Sealed body of a sewer robot, holding drive and electronics under 0.3 bar of dry air. Three a year; the largest machine takes 600 mm.

Datum: middle of rear axle; x right, y forward, z up.
- Axles at y 0 and 372, each in two 17 × 30 × 7 bearings, inner faces at x ±40, under 56 mm caps.
- Five 10 mm gear pins in the left wall, y 62 to 310; gears reach 33 mm from the axis.
- Motor supports on z −37: M5 at x −11 and 31, y 39.5, 86, 210. Converter: M3, 48.3 × 50.8, about (8, 372).
- Lid 100 × 500, underside z 56, from y −64.
- Side modules: M5 at y 136, 236, z −22, 20.
- Undercarriage, under z −45: M6 at x ±26, 6 mm pins at x ±13, y −57 and 429.
- Tail: M6 at (x, z) (38, 36), (38, −24), (−29, 0), (−9, 0).
- Head drive: M6 at (±38, −30), (±41, 5); it applies 200 N m.
- Leads, at (x, z): 7 mm holes through the rear wall at (−19, −28), (18, 40); a socket, M8 × 1, through the front wall at (0, −5).
- Earth, for the 120 V supply: M4 stud up through the floor at x 20, y −32.

At three a year a casting's pattern never pays, so the body is milled from one 6061 block and black anodised. One block also leaves no seams below the lid.

The room is 93 mm deep. Its corners have an 11 mm radius, so that a stout 20 mm cutter reaches the floor.

The side walls are 12 mm thick. That takes each bearing from outside and leaves a 2 mm lip behind it, and gives the gear pins 9.5 mm of bore. The end walls are 19 mm: the head's M6 screws get 12 mm of thread in a blind hole, so they need no seal. Under 200 N m each upper screw pulls about 1.8 kN.

The floor is 8 mm thick. Screws through it need sealed heads, so their countersinks are on the outside.

A groove 2.2 wide and 1.2 deep carries a 1.5 mm cord round the room. The lid's screws lie outside it and need no seal.

The part in CadQuery (millimetres):

```python
"""Housing."""

import math
import cadquery as cq

RIGHT, LEFT, AHEAD, BEHIND, UP, DOWN = (1, 0, 0), (-1, 0, 0), (0, 1, 0), (0, -1, 0), (0, 0, 1), (0, 0, -1)
PITCH = {3: 0.5, 4: 0.7, 5: 0.8, 6: 1}
CLEARANCE = {3: 3.4, 4: 4.5, 5: 5.5}
SUNK_HEAD = 2.24  # times the thread, ISO 10642
BEARING_D = 30
CORD_GROOVE = 2.2
CORD_DEPTH = 1.2
CORD_LAND = 1.3
LEAD_HOLE = 7
WHEELBASE = 372
HALF = 50  # half the housing's width
MODULE = 2
LARGE_TEETH = 31
LARGE_BUSH_BORE = 10
CROSS_T = 14
BODY_Y, BODY_BOTTOM, BODY_TOP = (-64, WHEELBASE + 64), -45, 56
CROSS_Y = BODY_Y[0] + CROSS_T / 2
SADDLE_Y = (CROSS_Y, WHEELBASE - CROSS_Y)
SADDLE_SCREWS = [(x, y, BODY_BOTTOM) for x in (-26, 26) for y in SADDLE_Y]
SADDLE_DOWELS = [(x, y, BODY_BOTTOM) for x in (-13, 13) for y in SADDLE_Y]
WALL, END_WALL, FLOOR, ROOM_R = 12, 19, -37, 11
FLOOR_T = FLOOR - BODY_BOTTOM
ROOM_HALF = HALF - WALL
LID_SCREWS = [(x, y, BODY_TOP) for x in (-45.5, 45.5) for y in (-55, 10, 66, 156, 246, 306, 362, 427)]
AXLE_SHOULDER = 40
SEAL_CAP_CIRCLE = 45
IDLER_Y = [MODULE * LARGE_TEETH * k for k in range(1, 6)]
PIN_HEAD_D = 15
PIN_HEAD_T = 2.5
BEVEL_BACK = 33
MOTOR_FACE = 91
PLATE_T = 10
CRADLE_Y = 205
THRUST_WASHER_T = 1.5
MOUNT_Y = BEVEL_BACK + THRUST_WASHER_T
SUPPORT_X, SUPPORT_Y = (-11, 31), (MOTOR_FACE - PLATE_T / 2, CRADLE_Y + PLATE_T / 2)
FLOOR_SCREWS = [(x, y, BODY_BOTTOM) for y in (MOUNT_Y + PLATE_T / 2, *SUPPORT_Y) for x in SUPPORT_X]
CONVERTER = (8, WHEELBASE)
BRICK_ROWS = 48.3
BRICK_HOLES = 50.8
CONVERTER_SCREWS = [
    (CONVERTER[0] + x, CONVERTER[1] + y, BODY_BOTTOM)
    for x in (-BRICK_ROWS / 2, BRICK_ROWS / 2)
    for y in (-BRICK_HOLES / 2, BRICK_HOLES / 2)
]
SIDE_SCREWS = [(y, z) for y in (136, WHEELBASE - 136) for z in (-22, 20)]
EARTH_STUD = [(20, -32, BODY_BOTTOM)]  # the earth lug's seat, on the floor round this hole, is masked from anodising
TAIL_X = -19
REAR_PLATE_SCREWS = [(x, BODY_Y[0], z) for x, z in ((38, 36), (38, -24), (TAIL_X - 10, 0), (TAIL_X + 10, 0))]
ROLL_Z = 46
ROLL_SCREWS = [(x, BODY_Y[1], z) for x, z in ((-38, -30), (38, -30), (-41, 5), (41, 5))]
ENCODER_LEAD_Z = ROLL_Z - 51
LEAD_JOINTS = [(TAIL_X, BODY_Y[0], -28), (18, BODY_Y[0], 40)]
ENCODER_SOCKET = [(0, BODY_Y[1], ENCODER_LEAD_Z)]


def at(body, way, points):
    """The body with these points picked, on a workplane that looks along way."""
    plane = cq.Plane(origin=points[0], normal=way)
    local = [plane.toLocalCoords(cq.Vector(*point)) for point in points]
    return body.copyWorkplane(cq.Workplane(plane)).pushPoints(local)


def drilled(body, way, points, d, depth):
    return at(body, way, points).hole(d, depth)


def seat(body, way, points, d, depth, lead=0.3):
    """A bore that fits, with its lead-in."""
    return at(body, way, points).cskHole(d, d + 2 * lead, 90, depth)


def dowelled(body, way, points, d, depth):
    """A blind reamed hole, with the pilot drill's run-on under it."""
    body = seat(body, way, points, d, depth)
    return drilled(body, way, points, d - 0.1, depth + 1)


def tapped(body, way, points, m, reach):
    """A blind thread at its major diameter, with the tap drill's run-on under it."""
    depth = reach + 1.6 * PITCH[m]
    body = drilled(body, way, points, m, depth)
    return drilled(body, way, points, m - PITCH[m], depth + 1.6 * PITCH[m])


def sunk(body, points, m):
    """Clearance holes through the floor for countersunk screws from below."""
    return at(body, DOWN, points).cskHole(CLEARANCE[m], SUNK_HEAD * m, 90, FLOOR_T)


def room(bottom, top, grown=0):
    return (
        cq.Workplane("XY", origin=(0, sum(BODY_Y) / 2, bottom))
        .rect(2 * (ROOM_HALF + grown), BODY_Y[1] - BODY_Y[0] - 2 * (END_WALL - grown))
        .extrude(top - bottom)
        .edges("|Z")
        .fillet(ROOM_R + grown)
    )


housing = (
    cq.Workplane("XY", origin=(0, sum(BODY_Y) / 2, BODY_BOTTOM))
    .rect(2 * HALF, BODY_Y[1] - BODY_Y[0])
    .extrude(BODY_TOP - BODY_BOTTOM)
    .edges("|Z")
    .fillet(3)
)
housing = housing.cut(room(FLOOR, BODY_TOP))
cord_bottom = BODY_TOP - CORD_DEPTH
cord = room(cord_bottom, BODY_TOP, CORD_LAND + CORD_GROOVE).cut(room(cord_bottom, BODY_TOP, CORD_LAND))
housing = housing.cut(cord)

for side, way in ((1, RIGHT), (-1, LEFT)):
    axles = [(side * HALF, y, 0) for y in (0, WHEELBASE)]
    bearings = [(side * (HALF - CORD_DEPTH), y, 0) for y in (0, WHEELBASE)]
    housing = drilled(housing, way, axles, 26.5, WALL)
    housing = drilled(housing, way, axles, BEARING_D + 4, CORD_DEPTH)  # the seal cap's O-ring
    housing = seat(housing, way, bearings, BEARING_D, HALF - AXLE_SHOULDER - CORD_DEPTH)
    seal_cap_screws = [
        (x, y + SEAL_CAP_CIRCLE / 2 * math.cos(math.radians(a)), SEAL_CAP_CIRCLE / 2 * math.sin(math.radians(a)))
        for x, y, _ in axles
        for a in (90, 210, 330)
    ]
    housing = tapped(housing, way, seal_cap_screws, 3, 5)
    housing = tapped(housing, way, [(side * HALF, y, z) for y, z in SIDE_SCREWS], 5, 7)

housing = drilled(housing, LEFT, [(-HALF, y, 0) for y in IDLER_Y], PIN_HEAD_D, PIN_HEAD_T)
housing = seat(housing, LEFT, [(-HALF + PIN_HEAD_T, y, 0) for y in IDLER_Y], LARGE_BUSH_BORE, WALL - PIN_HEAD_T)

housing = tapped(housing, UP, LID_SCREWS, 4, 8)
housing = tapped(housing, DOWN, SADDLE_SCREWS, 6, 12)
housing = tapped(housing, BEHIND, REAR_PLATE_SCREWS, 6, 12)
housing = tapped(housing, AHEAD, ROLL_SCREWS, 6, 12)
housing = dowelled(housing, DOWN, SADDLE_DOWELS, 6, 8.5)

housing = sunk(housing, EARTH_STUD, 4)
housing = drilled(housing, AHEAD, ENCODER_SOCKET, 8, END_WALL)
housing = sunk(housing, FLOOR_SCREWS, 5)
housing = sunk(housing, CONVERTER_SCREWS, 3)
housing = drilled(housing, BEHIND, LEAD_JOINTS, LEAD_HOLE, END_WALL)

result = housing
```
